- Needed: 6,000 a year, four in each artificial hand, the same on every finger.
- It ends the bendable strand inside a soft foam fingertip, keeps the strand from working out through the skin, and passes the wearer's push to it.
- Datum: the strand's cut end. The strand has seven loose wires, 3.5 mm across together, bare for the last 6.5 mm and 4.3 mm over its coat behind that.
- The fingertip is about 12 mm thick behind the cut end and narrows to 10 mm. The part may reach 8 mm past the cut end, and at least 2 mm of foam must remain at its sides.
- Bending the last joint takes about 26 N on the fingertip.

Foam is soft, so the 26 N has to be spread. I make the cap a flat paddle 13 mm long, 5.6 mm wide at the mouth and 4.2 mm at the nose. That is about 66 mm², so the foam sees some 0.4 MPa. This is high for soft foam and needs a trial. The paddle thins to 3.2 mm, which keeps foam over it in the narrowing tip, and its nose is rounded by 1.3 mm so that it doesn't cut through.

The socket is 6 mm deep and 3.6 mm across at its floor. It gathers the seven ends, and glue grips the bare steel. The walls are 0.65 mm at their thinnest. Beyond the floor a tapered well, 4 mm deep, cores out the thick nose and takes spare glue.

At 6,000 a year a small injection mould pays, and PA6 is tough enough for thin walls. The socket has 0.6 degrees of draft to leave its pin.

CAD program (build123d, mm):

```python
"""Finger cap."""

import math
from functools import cache
from build123d import *

ROWS = {
    "thumb": [
        (30.5, -23, 15.5, 14, 26.5, 15),
        (42, -26.5, 15, 20, 30, 15),
        (57, -35, 14.5, 22.5, 26.5, 10),
        (71.5, -46.5, 13, 20, 19.5, -3),  # knuckle
        (81, -49.5, 14.5, 18, 17.5, 0),
        (94.5, -51.5, 12.5, 16, 15, 4),
        (103.5, -52.5, 10.5, 16, 14.5, 6),  # end joint
        (111, -51.5, 9.5, 15.5, 14, 10),
        (118, -50, 7.5, 13, 12, 10),
        (125.5, -49, 5, 10.5, 10.5, 10),
    ],
    "index": [
        (28.5, -9.5, 19, 11.5, 31, 11),
        (45.5, -13, 22, 14, 30, 12),
        (65.5, -18.5, 28.5, 19, 30.5, 18),
        (82, -23, 35.5, 20, 23, 11),
        (94, -26, 39.5, 20.5, 21, 8),  # knuckle
        (104, -28.5, 40.5, 19.5, 21, 6),
        (115, -30, 41, 18, 19.5, 0),
        (128.5, -31, 38, 17.5, 17.5, 0),
        (138.5, -31, 37, 16.5, 15, 0),  # middle joint
        (145.5, -31, 32, 15, 14, 0),
        (153.5, -31, 26, 14, 12.5, 0),
        (160.5, -30.5, 21, 13.5, 12.5, 0),  # end joint
        (164, -30.5, 15, 12.5, 11.5, 0),
        (167, -30.5, 10, 11.5, 10.5, 0),
        (171, -30, 5.5, 10.5, 10, 0),
    ],
    "middle": [
        (28.5, 3, 20, 15.5, 34.5, 0),
        (45, 0, 24, 14, 33, 0),
        (63, -3.5, 32, 14.5, 27.5, 0),
        (78.5, -6.5, 37.5, 16.5, 21.5, 0),
        (93.5, -7, 41, 18, 22, 0),  # knuckle
        (106.5, -8.5, 42, 17.5, 19.5, 0),
        (119, -9.5, 40.5, 16.5, 17, 0),
        (138, -10.5, 38.5, 15.5, 14.5, 0),
        (146, -11, 38.5, 16, 15.5, 0),  # middle joint
        (151, -11, 35, 14.5, 14.5, 0),
        (163.5, -11.5, 26.5, 14.5, 14, 0),
        (171.5, -11, 21, 13, 12, 0),  # end joint
        (175.5, -12, 15, 12, 11.5, 0),
        (179.5, -12, 10, 12, 11, 0),
        (184, -12, 5.5, 12, 11, 0),
    ],
    "ring": [
        (30.5, 13, 19, 16.5, 35.5, -4),
        (44.5, 14, 19.5, 18.5, 37.5, -14),
        (60, 12.5, 26.5, 19, 32, -21),
        (74.5, 12.5, 31.5, 18, 24.5, -19),
        (88, 12, 34.5, 17.5, 23, -19),  # knuckle
        (99.5, 11.5, 35, 17, 18, -10),
        (111, 11, 34.5, 16, 16.5, 0),
        (125, 11, 35, 15, 15, 0),
        (133, 11, 33.5, 16, 16.5, 0),  # middle joint
        (138.5, 10.5, 30.5, 14.5, 14.5, 0),
        (151, 10, 22.5, 14, 13, 0),
        (159.5, 9.5, 18, 13.5, 13, 0),  # end joint
        (163.5, 8.5, 13.5, 12.5, 11.5, 0),
        (167.5, 7.5, 9, 11.5, 11, 0),
        (172, 7, 5.5, 11, 10.5, 0),
    ],
    "little": [
        (29, 21, 18.5, 9.5, 26.5, -6),
        (41.5, 21, 18.5, 13, 30, -15),
        (55, 23, 21.5, 12.5, 26.5, -16),
        (68.5, 25, 24.5, 14.5, 23.5, -23),
        (80.5, 27.5, 26.5, 15.5, 19, -17),  # knuckle
        (90.5, 29.5, 26.5, 16, 18, -15),
        (99, 31, 26.5, 14.5, 15, 0),
        (108, 32, 26, 14, 14, 0),
        (115, 33, 25, 14.5, 14.5, 0),  # middle joint
        (121, 33, 24, 13.5, 13, 0),
        (128.5, 33.5, 21.5, 13, 12.5, 0),
        (135.5, 33.5, 18.5, 12.5, 12.5, 0),  # end joint
        (139.5, 33, 15, 11.5, 11, 0),
        (143.5, 32.5, 12, 10.5, 10.5, 0),
        (148, 32.5, 9.5, 10, 10, 0),
    ],
}
DIGITS = list(ROWS)
FINGERS = DIGITS[1:]
PIN_DRAFT = 0.6
WIRE_D = 3.5
CAP_L, CAP_DEPTH, CAP_WALL, CAP_NOSE, CAP_PLAY = 13, 6, 0.65, 1.3, 0.1
CAP_W = {"thumb": (7, 6.4, 5), **dict.fromkeys(FINGERS, (5.6, 5.3, 4.2))}  # at the mouth, at the socket's floor and at the nose
CAP_TIP_T, CAP_WELL_D, CAP_WELL, CAP_WELL_DRAFT = 3.2, 2.4, 4, 7  # the paddle's thickness at the nose; a well cores it out and takes the spare glue


@cache
def make_cap(digit, bored=True):
    """Keeps the wire's end from working through the fingertip. It is glued on with its flat toward the nail. z = 0 is its mouth; the strand's cut end sits on the socket's floor, at z = 6."""
    socket = WIRE_D + CAP_PLAY + 2 * CAP_WALL
    mouth = socket + 2 * CAP_DEPTH * math.tan(math.radians(PIN_DRAFT))
    with BuildPart() as cap:
        for z, width, thickness in zip((0, CAP_DEPTH, CAP_L), CAP_W[digit], (mouth, socket, CAP_TIP_T)):
            with BuildSketch(Plane.XY.offset(z)):
                SlotOverall(width, thickness)
        loft(ruled=True)
        fillet(cap.edges().group_by(Axis.Z)[-1], CAP_NOSE)
        if bored:
            for diameter, depth, draft in ((WIRE_D + CAP_PLAY, -CAP_DEPTH, -PIN_DRAFT), (CAP_WELL_D, CAP_WELL, CAP_WELL_DRAFT)):
                with BuildSketch(Plane.XY.offset(CAP_DEPTH)):
                    Circle(diameter / 2)
                extrude(amount=depth, taper=draft, mode=Mode.SUBTRACT)
    return cap.part


result = make_cap('index')
```
